- Tilts a robot's camera and lamp through 135°, inside a closed housing.
- Datum: the face of the shaft bearing's inner ring (12 x 14.9 mm), which the gear must press on; z away from the bearing.
- Shaft: 12 mm, ends at z 16, with a flat 5 from its axis from z 2 on.
- Bearing housing: face at z 2, opening 18 across. Two stop screws stand on it, heads 5.5 across, z 2 to 5, on radius 14.5 and 175° apart; something on the gear must meet them just past each end of the travel. At mid travel the shaft's flat looks away from the middle of those 175°.
- Pinion: module 1, 18 teeth, 39 mm away, z 7.5 to 16.5. The ratio is 60:18.
- The motor's body begins at z 17.
- Torque 2.5 N m, 5 N m at the stops.
- 40 a year.

The ratio asks for 60 teeth of module 1. At 5 N m the teeth carry 5 / 0.03 = 167 N. With a 6 mm face that is 167 / (6 x 1 x 0.42) = 66 MPa, so 7075-T6 will do and saves weight high up on the robot.

The teeth lie at z 9 to 15, inside the pinion's width and 2 mm off the motor. The hub steps down toward the bearing. At 22 mm across it passes inside the stop screws' heads and ends 0.5 mm short of the housing. A 14.8 mm nose then goes on through the opening and meets the inner ring alone.

An M4 set screw through the hub bears on the shaft's flat. A 3 mm hole beside the hub, on radius 14.5, grips a hardened pin that runs into the stop screws. It stands opposite the set screw, and so meets a screw's head 3° past each end of the travel.

The blank is turned and tapped, then hobbed.

The part in CadQuery (millimetres):

```python
"""Tilt gear. Here z = 0 is the teeth's face toward the motor, and z runs toward the bearing, whose inner ring is at z = 15: the brief's z is 15 less this one."""

import math
import cadquery as cq


def polar(radius, angle):
    return radius * math.cos(math.radians(angle)), radius * math.sin(math.radians(angle))


PRESS = 0.02  # comes off a bore that grips a pin or a bearing's outer ring
LEAD_IN = 0.5
TILT_TEETH = 60
BACKLASH = 0.12
TILT_FACE = 6
TILT_STOP_PIN = polar(14.5, 180)


def seat(face, d):
    """A reamed or bored H7 hole with its lead-in."""
    lead = LEAD_IN if d > 8 else 0.3
    return face.cskHole(d, d + 2 * lead, 90)


def gear_outline(module, teeth, backlash=BACKLASH):
    """Involute teeth of 20 degrees, the first on +x."""
    pitch = module * teeth / 2
    base, tip, root = pitch * math.cos(math.radians(20)), pitch + module, pitch - 1.25 * module

    def involute(radius):
        return math.degrees(math.sqrt((radius / base) ** 2 - 1) - math.acos(base / radius))

    def half(radius):
        return math.degrees((math.pi * module / 2 - backlash) / (2 * pitch)) + involute(pitch) - involute(max(radius, base))

    foot = max(base, root + 0.3 * module)
    heel = min(half(foot) + math.degrees((0.25 if teeth > 16 else 0.05) * module / root), 0.9 * 180 / teeth)
    outline = cq.Workplane("XY").moveTo(*polar(root, -heel))
    for k in range(teeth):
        middle = 360 * k / teeth
        outline = (
            outline.lineTo(*polar(foot, middle - half(foot)))
            .threePointArc(polar(pitch, middle - half(pitch)), polar(tip, middle - half(tip)))
            .threePointArc(polar(tip, middle), polar(tip, middle + half(tip)))
            .threePointArc(polar(pitch, middle + half(pitch)), polar(foot, middle + half(foot)))
            .lineTo(*polar(root, middle + heel))
            .lineTo(*polar(root, middle + 360 / teeth - heel))
        )
    return outline.close()


gear = gear_outline(1, TILT_TEETH).extrude(TILT_FACE)
gear = gear.union(cq.Workplane("XY", origin=(0, 0, TILT_FACE)).circle(11).extrude(12.5 - TILT_FACE))
gear = gear.union(cq.Workplane("XY", origin=(0, 0, 12.5)).circle(7.4).extrude(15 - 12.5))
gear = seat(gear.faces(">Z").workplane(origin=(0, 0, 15)), 12)
# M4 thread at its major diameter, through one wall of the hub
gear = gear.cut(cq.Workplane("YZ", origin=(0, 0, 9.3)).circle(4 / 2).extrude(11))
gear = seat(gear.faces("<Z").workplane(origin=(*TILT_STOP_PIN, 0)), 3 - PRESS)

result = gear
```
